- Soft foot on each end of a drone's landing skid. It cushions touchdown and keeps metal off the ground.
- Datum: the skid's axis, at the tube's end. The tube is 18 mm across and free for 299 mm back from there. It is aluminium, with a 1.5 mm wall.
- Behind the free length an aluminium tee holds the tube. It reaches 13.3 mm below the axis.
- The ground lies 17 mm below the axis.
- When the drone is folded, its motors and their mounts hang down to 25 mm above the axis.
- A hard landing puts 550 N on each foot. The drone may also slide a little on grass or gravel.
- It mustn't slip off, and a worn one is changed by hand.
- 480 a year, outdoors.

The ground's distance gives the outside: 34 mm, which also leaves 8 mm under the folded motor mounts. With a bore of 17.6 mm there are about 8 mm of foam all round, but the tee touches the ground once it has sunk 17 - 13.3 = 3.7 mm.

The bore is 0.4 mm smaller than the tube, so the sleeve grips by itself. Dry, it would take about 0.022 MPa x π x 18 x 290 x 0.5 = 180 N to push on, so it goes on by hand with soapy water, and grips once that has dried. A worn one is loosened with soapy water at its open end and twisted off, or slit. It covers 290 mm of tube, all but 9 mm of the free length, because a hard landing asks for it, as shown below. A closed end, 12 mm thick, keeps the tube's sawn edge from cutting through.

The tip is rounded at 11 mm and the open end at 5 mm, so the foot slides over grass and stones without digging in. Four grooves, 1.5 mm deep, run round it. I mould it in microcellular polyurethane, the foam of shoe soles, in two mould halves round a core pin that forms the blind bore. Compressed air frees it from the long pin. At about 0.4 g/cm³ a sleeve weighs 80 g.

The length keeps metal off the ground in a hard landing. A sleeve on only 140 mm of tube would leave 159 mm bare between tee and sleeve. Even with all of the 550 N at the sleeve's open end, they bend by 550 x 159³ / (3 x 71,000 x 2,670) = 3.9 mm, so the tee would strike the ground before any foam is squashed. So the bore is 290 mm deep and the sleeve 302 mm long.

The foam must be firm too. I ask for one that takes 0.5 MPa to squash by a quarter, which is 2 mm here. It then touches the ground over 2 x √(17² - 15²) = 16 mm and carries about 2/3 x 0.5 x 16 = 5.3 N per mm of length. The 120 mm of sleeve next to the tee can thus carry the 550 N alone, at 4.6 N per mm. Up to there the tube bends by 550 x 129³ / (8 x 71,000 x 2,670) = 0.8 mm. The tee sinks by no more than 2 + 0.8 = 2.8 mm, and stays 0.9 mm clear of flat ground.

The model, in CadQuery:

```python
"""Skid sleeve. Open at z = 0, closed and rounded at its tip. The tube's end, the brief's datum, lies at z = 290.
Microcellular polyurethane that takes 0.5 MPa to squash by a quarter."""

import cadquery as cq

SKID_D = 18
SKID_SLEEVE_D = 34
SKID_SLEEVE_L = 302  # ends 9 mm from the tee, so that no long piece of tube is left bare to bend
SKID_SLEEVE_CAP = 12
SLEEVE_GROOVES, GROOVE_W, GROOVE_DEPTH = [24 + 77 * i for i in range(4)], 5, 1.5

SLEEVE_BORE, SLEEVE_DEPTH = SKID_D - 0.4, SKID_SLEEVE_L - SKID_SLEEVE_CAP

r = SKID_SLEEVE_D / 2
sleeve = (
    cq.Workplane("XZ")
    .lineTo(r - 5, 0)
    .tangentArcPoint((r, 5), relative=False)
    .lineTo(r, SKID_SLEEVE_L - 11)
    .tangentArcPoint((r - 11, SKID_SLEEVE_L), relative=False)
    .lineTo(0, SKID_SLEEVE_L)
    .close()
    .revolve(360, (0, 0, 0), (0, 1, 0))
)
grooves = (
    cq.Workplane("XZ")
    .pushPoints([(r + GROOVE_W / 2 + 0.5 - GROOVE_DEPTH, z) for z in SLEEVE_GROOVES])
    .circle(GROOVE_W / 2 + 0.5)
    .revolve(360, (0, 0, 0), (0, 1, 0))
)
bore = cq.Workplane("XY").circle(SLEEVE_BORE / 2).extrude(SLEEVE_DEPTH)

result = sleeve.cut(grooves).cut(bore)
```
